- Upright rail that guides the fork of a gear shaper's feed reverser, and holds it in forward, neutral or reverse.
- Datum: underside of a boss in the housing; heights are measured down from it. The boss is 45 mm tall with a 16.00 mm through bore, and is the rail's only support.
- Fork hub: 16.08 mm bore, 93.4 mm long. Its top stands 15, 7.5 or 0 mm below the datum.
- In the hub a 6 mm ball, pressed inward by a spring with 66 to 110 N, stands 88.5, 81 or 73.5 mm below the datum.
- Fork and clutch sleeve weigh about 2 kg and must not sink.
- The fork is pushed 130 mm to one side of the rail, with up to 85 N.
- Oil mist, closed housing.
- 40 a year.

The rail hangs from its boss, so I press it in: 16.03 mm in a 16.00 mm bore, over the full 45 mm. The same diameter runs free in the fork's 16.08 mm bore, so the rail needs no step. It is 160 mm long and reaches 115 mm below the boss, 6.6 mm past the fork's lowest position.

Three grooves, 7.5 mm apart, take the ball. They run right round, so the rail can be pressed in at any angle. Each is 1.2 mm deep with flanks at 30° to the axis. The ball rests on both flanks and just clears the floor, so it centres the fork without play. Even the weakest spring holds 66 × tan 30° = 38 N, against 20 N of weight.

Pushing the fork off centre bends the rail with 85 × 0.13 = 11 N m. At a groove, 13.6 mm thick, that is at most 45 N/mm².

C45 is grooved on the lathe, induction-hardened because the ball rubs the same lines at each shift, and ground.

CAD program (build123d, mm):

```python
"""Feed rail, upright along z. The underside of its boss, the datum, is at z = 1845; the rail hangs from there toward -z."""

import math
from functools import cache
from build123d import *

ADD = Mode.ADD
CUT = Mode.SUBTRACT
GRIP = 0.03
PIVOT_Z = 1750
RAIL_D = 16
DOG_SHIFT = 7.5
FEED_RAIL_Z = (1730, 1845, 1890)
NOTCH_DEPTH, NOTCH_FLOOR, NOTCH_SLOPE = 1.2, 1.5, math.radians(30)
FEED_DETENT_Z = 14  # height of the ball above PIVOT_Z in neutral
FEED_NOTCHES = [PIVOT_Z + FEED_DETENT_Z + k * DOG_SHIFT for k in (-1, 0, 1)]


def outline(corners):
    """A face from corners (u, v) or (u, v, radius)."""
    points = [c[:2] for c in corners]
    if sum(a[0] * b[1] - b[0] * a[1] for a, b in zip(points, points[1:] + points[:1])) < 0:
        points.reverse()
    with BuildSketch() as s:
        Polygon(*points, align=None)
        for u, v, r in (c for c in corners if len(c) > 2):
            fillet(s.vertices().sort_by_distance((u, v, 0))[0], r)
    return s.sketch


def turned(corners, mode=ADD):
    """A body of revolution about z from corners (radius, z)."""
    revolve(Plane.XZ * outline(corners), Axis.Z, mode=mode)


def stepped(start, steps, hole=0, lead=1):
    """A turned piece along z: each step is (diameter, z at its end); both ends have a lead-in."""
    rim, z = [], start
    for d, end in steps:
        rim += [(d / 2, z), (d / 2, end)]
        z = end
    if lead:
        (first, _), (last, _) = rim[0], rim[-1]
        rim = [(first - lead, start), (first, start + lead), *rim[1:-1], (last, z - lead), (last - lead, z)]
    turned([(hole / 2, start), *rim, (hole / 2, z)])


def notch(z):
    """The section of a groove round a rail, for a detent's ball."""
    floor, flare = RAIL_D / 2 - NOTCH_DEPTH, NOTCH_FLOOR / 2 + 2 / math.tan(NOTCH_SLOPE)
    return [(floor + 2, z - flare), (floor, z - NOTCH_FLOOR / 2), (floor, z + NOTCH_FLOOR / 2), (floor + 2, z + flare)]


@cache
def make_feed_rail():
    with BuildPart() as p:
        stepped(FEED_RAIL_Z[0], [(RAIL_D + GRIP, FEED_RAIL_Z[2])])
        for z in FEED_NOTCHES:
            turned(notch(z), CUT)
    return p.part


result = make_feed_rail()
```
